When a crane lifts a 110 kg underwater vehicle, the hook pulls up on a deck plate that is welded under two cross beams. One design serves for both, and the more heavily loaded beam takes 715 N upward.

Each beam spans two level 22 mm tubes of 316 stainless steel whose axes lie 660 mm apart. Taking the middle between those axes as datum, the deck covers 75 mm to each side and needs a flat underside 11 mm below it, flush with the tubes. A foam float rests on the tubes, 11 mm above the datum; it can be grooved up to 16 mm deep, but only over the middle 500 mm. Sea water, 40 pieces a year.

Each end holds 357 N. At the edge of the deck, 250 mm from the end, that bends the beam with 89 N m. A strip 4 mm thick and as deep as the tubes, 22 mm, would see 276 MPa there and yield. So the middle rises to 36 mm, which brings the stress down to 103 MPa against about 205 for 316.

The bending falls off towards the tubes, and the depth falls with it. The top slopes from 90 mm off the middle down to 22 mm deep at 240 mm, where the stress is 94 MPa. The rise is 14 mm, which the float's groove can take, and it ends inside the groove's length.

The underside stays straight for the deck's weld. Both ends are notched to the round of the tubes. All of this is outline, so the laser cuts the beam from 4 mm sheet in one pass, with no bend.

The part in FreeCAD (millimetres):

```python
"""Cross beam, drawn lying flat: y is up once it is fitted, and the origin is the middle between the tubes' axes."""

import FreeCAD as App
import Part
from FreeCAD import Vector

TUBE = 22
COPE_END = 5.5  # each notched end stops this far short of its tube's axis
TOP_X = 330
CROSS_T = 4
CROSS_RISE = 14
CROSS_FLAT = 90
CROSS_TAPER = 240

edge = TUBE / 2
half = [(TOP_X - COPE_END, -edge), (TOP_X - COPE_END, edge), (CROSS_TAPER, edge), (CROSS_FLAT, edge + CROSS_RISE)]
outline = half + [(-x, y) for x, y in half[::-1]]
profile = Part.makePolygon([Vector(x, y, 0) for x, y in outline + outline[:1]])
beam = Part.Face(profile).extrude(Vector(0, 0, CROSS_T))

tube = Part.makeCylinder(TUBE / 2, CROSS_T, Vector(TOP_X, 0, 0))
beam = beam.cut(tube).cut(tube.mirror(Vector(0, 0, 0), Vector(1, 0, 0)))

result = beam
Part.show(result)
```
